Behind a spray drone's tank, the upper deck needs a weather cover that leaves the battery free to lift out.

Datum: the aircraft's centre on the deck's top face; x rearward, z up.

- The battery fills x = 122 to 184, y = ±70, and lifts straight up. A thumb must reach its catch at the top rear edge, z = 30. The catch's hook, below the deck, stands 3.5 mm out behind the pack until the thumb pushes it 4 mm forward.
- The tank's back leans rearward from (77, 22) to (103, 75). The underside of its shoulder is 7.5 mm above the deck.
- The tank's filler cap is 100 mm across, tilted 35° rearward, with its mouth centred at (77.5, 95).
- A lower shell meets the cover at z = -7, with half widths of 116 at x = 94, 114 at 132, 96 at 208 and 58 at 233. The last two are corners, rounded to radii of 30 and 20.
- Up to x = 129 the deck is wider than the shell.
- M3 nuts in the deck at (71, ±62) and (206, ±34).
- Sun, rain and chemicals; 1,000 a year.

The battery decides this shape: the cover is a collar round an opening. I mould it in 2 mm ASA, which stands sun and weather. Diluted spray does it little harm, but the solvents in some concentrates crack it, so a spill at the filler must be rinsed off at once.

The opening leaves 2.5 mm beside the pack and narrows to 84 mm in front of it, below the filler. It widens upward by 0.6°, so the mould's cavity forms it without a slide and the pack finds its way in. Behind the pack it leaves 5 mm, up to x = 189, because the catch's hook stands out 3.5 mm if the thumb lets go early. With a gap of 3 mm it would snag under the edge by about 0.5 mm.

Behind the tank the front edge follows the tank's slope at about 2 mm. The top then falls rearward and passes about 14 mm below the pack's top edge at the catch, which leaves room for a thumb.

The rim matches the lower shell at z = -7. At the back the top comes down to z = -4.5 at x = 233, which gives a rear face 2.5 mm high. A top about 4° steeper would run down to the rim at x = 231.8, and the cover would end in a sharp edge 1.2 mm short of the shell. Forward of about x = 137 it is cut up to the deck's face, where the deck comes out beneath it.

Two lugs at the front reach under the tank's shoulder. At the rear, two tapered wells let M3 screws clamp a 2 mm seat straight on the deck, so the outer skin isn't pulled in.

The model, in build123d:

```python
"""Cowl. x and y are as in the brief; the deck's top face is at z = 289.5."""

import functools
import math
from bisect import bisect
from itertools import accumulate
from build123d import *

CUT = Mode.SUBTRACT
SIDES = (-1, 1)
CLEAR3 = 3.4


def pairs(*spots):
    """Each spot on the left and on the right."""
    return [(x, s * y) for x, y in spots for s in SIDES]


def oblong(x0, x1, y0, y1, r=0):
    return [(x0, y0, r), (x1, y0, r), (x1, y1, r), (x0, y1, r)]


ARM_Z = 266
FRAME_H = 47
TOP = ARM_Z + FRAME_H / 2
WALL, SEAM = 2, 282.5
TAIL_PLAN = [(60, 100, 0), (94, 116, 4), (132, 114, 100), (208, 96, 30), (233, 58, 20)]  # x, half width, corner radius
COWL_FRONT = 79
COWL_ROWS = [(65, 126, 380), (100, 123, 374), (130, 118, 361), (160, 112, 343), (190, 106, 322), (215, 101, 303), (245, 95, 289)]
LUG_T = 2.5
COWL_LUGS = pairs((71, 62))
COWL_WELLS = pairs((206, 34))
BATTERY_BACK = 184
BATTERY_HALF = 70


def outline(points, inset=0, z=0):
    """A closed wire through corners (x, y) or (x, y, radius), moved inward by inset."""
    spots = [Vector(p[0], p[1], z) for p in points]
    hand = math.copysign(1, sum(a.cross(b).Z for a, b in zip(spots, spots[1:] + spots[:1])))
    corners = []
    for k, (p, spot) in enumerate(zip(points, spots)):
        come, go = (spot - spots[k - 1]).normalized(), (spots[(k + 1) % len(spots)] - spot).normalized()
        turn = math.atan2(come.cross(go).Z, come.dot(go))
        tip = spot + Vector(0, 0, hand).cross(come + go) * (inset / (1 + math.cos(turn)))
        r = max(p[2] - inset * math.copysign(1, turn * hand), 0.4) if len(p) > 2 and p[2] else 0
        run = r * math.tan(abs(turn) / 2)
        corners.append((tip - come * run, tip + (go - come).normalized() * (r / math.cos(turn / 2) - r) if r else None, tip + go * run))
    edges = []
    for (a, middle, b), following in zip(corners, corners[1:] + corners[:1]):
        edges += [Edge.make_three_point_arc(a, middle, b)] if middle is not None else []
        edges += [Edge.make_line(b, following[0])] if (following[0] - b).length > 1e-6 else []
    return Wire(edges)


def both(half):
    """A whole outline from its right half."""
    return [*half, *[(p[0], -p[1], *p[2:]) for p in reversed(half) if p[1]]]


def tangent(degrees):
    return math.tan(math.radians(degrees))


def prism(points, z0, z1, inset=0, draft=0):
    """An outline raised from z0 to z1; with draft it narrows on the way."""
    if not draft:
        return Solid.extrude(Face(outline(points, inset, z0)), (0, 0, z1 - z0))
    return Solid.make_loft([outline(points, inset, z0), outline(points, inset + abs(z1 - z0) * tangent(draft), z1)], ruled=True)


def across(points, inset=0, half=200):
    """A side outline (x, z) drawn through from -half to half."""
    return Solid.extrude(Plane.XZ.offset(half) * Face(outline(points, inset)), (0, 2 * half, 0))


def rod(d, start, end, draft=0):
    """A round bar from one point to another; with draft it narrows on the way."""
    start, way = Vector(start), Vector(end) - Vector(start)
    place = Plane(start, z_dir=way)
    return Solid.make_cone(d / 2, d / 2 - way.length * tangent(draft), way.length, place) if draft else Solid.make_cylinder(d / 2, way.length, place)


def pins(d, z0, z1, spots=((0, 0),), draft=0):
    return [rod(d, (x, y, z0), (x, y, z1), draft) for x, y in spots]


def eased(rows, count):
    """Rows at even steps, on curves that pass through the given ones and never overshoot them."""
    steps = [b[0] - a[0] for a, b in zip(rows, rows[1:])]
    rates = [[(v - u) / h for u, v in zip(a, b)] for a, b, h in zip(rows, rows[1:], steps)]
    slopes = [rates[0], *([2 * p * q / (p + q) if p * q > 0 else 0 for p, q in zip(a, b)] for a, b in zip(rates, rates[1:])), rates[-1]]
    out = []
    for i in range(count):
        x = rows[0][0] + i * sum(steps) / (count - 1)
        k = min(bisect([r[0] for r in rows], x) - 1, len(steps) - 1)
        t, h = (x - rows[k][0]) / steps[k], steps[k]
        out.append([(1 + 2 * t) * (1 - t) ** 2 * a + t * (1 - t) ** 2 * h * p + t * t * (3 - 2 * t) * b + t * t * (t - 1) * h * q for a, b, p, q in zip(rows[k], rows[k + 1], slopes[k], slopes[k + 1])])
    return out


def vault(rows, fullness, lean, inset):
    """A smooth arched body over the seam through rows (x, half width, crown)."""
    rows, base, wires = eased(rows, 14), SEAM - 8, []
    for k, (x, half, crown) in enumerate(rows):
        a, b = rows[max(k - 1, 0)], rows[min(k + 1, len(rows) - 1)]
        half, crown = (size - inset * math.hypot(1, (b[i] - a[i]) / (b[0] - a[0])) for i, size in ((1, half), (2, crown)))
        high, turns = crown - base, [i * math.pi / 400 for i in range(401)]
        rise = [math.sin(t) ** (2 / fullness) if 0 < i < 400 else 0 for i, t in enumerate(turns)]
        fine = [Vector(x, (half - tangent(lean) * high * r) * math.copysign(abs(math.cos(t)) ** (2 / fullness), math.cos(t)), base + high * r) for t, r in zip(turns, rise)]
        run = [0, *accumulate((q - p).length for p, q in zip(fine, fine[1:]))]
        marks = [(bisect(run, s := run[-1] * i / 16) - 1, s) for i in range(1, 16)]
        points = [fine[0], *(fine[i] + (fine[i + 1] - fine[i]) * ((s - run[i]) / (run[i + 1] - run[i])) for i, s in marks), fine[-1]]
        wires.append(Wire([Edge.make_spline(points, parameters=list(range(17))), Edge.make_line(points[-1], points[0])]))
    return Solid.make_loft(wires)


COWL_SIDE = [(COWL_FRONT - 1, 250), (250, 250), (250, 276), (201, 302, 4), (197, 301, 3), (116, 338, 3), (115, 364, 3), (105, 364, 3), (COWL_FRONT, 312, 8)]


@functools.cache
def cowl_form(inset=0):
    low = SEAM - bool(inset)
    return vault(COWL_ROWS, 4, 12, inset) & across(COWL_SIDE, inset) & prism(both(TAIL_PLAN), low, 400, inset, 1.5)


def wells(spots, seat, mouth):
    """Screw wells that reach from a seat on a deck out to a shell's face: their cups, and the room for screw and driver."""
    way = math.copysign(1, mouth - seat)
    return pins(10.5, seat, mouth, spots, -1.5), pins(7, seat + way * WALL, mouth + way, spots, -1.5) + pins(CLEAR3, seat - way, seat + way * 3, spots)


def lugs(spots, wall_x):
    return [prism(oblong(*sorted((wall_x, x + math.copysign(5, x - wall_x))), y - 6, y + 6, 2), TOP, TOP + LUG_T) for x, y in spots]


COWL_NOTCH = across([(0, SEAM - 1), (0, TOP), (135, TOP, 4), (141, SEAM - 1)])
COWL_OPENING = prism(both([(60, 42, 6), (119.5, 42, 1), (119.5, BATTERY_HALF + 2.5, 5), (BATTERY_BACK + 5, BATTERY_HALF + 2.5, 5)]), TOP + 11, 380, 0, -0.6)  # battery with its catch's hook out, and filler neck

cups, bores = wells(COWL_WELLS, TOP, 310)
with BuildPart() as cowl:
    add(cowl_form())
    add(cowl_form(WALL).cut(*cups), mode=CUT)
    add([COWL_NOTCH, COWL_OPENING], mode=CUT)
    add(lugs(COWL_LUGS, COWL_FRONT + 1))
    add(pins(CLEAR3, TOP, TOP + LUG_T, COWL_LUGS) + bores, mode=CUT)

result = cowl.part
```
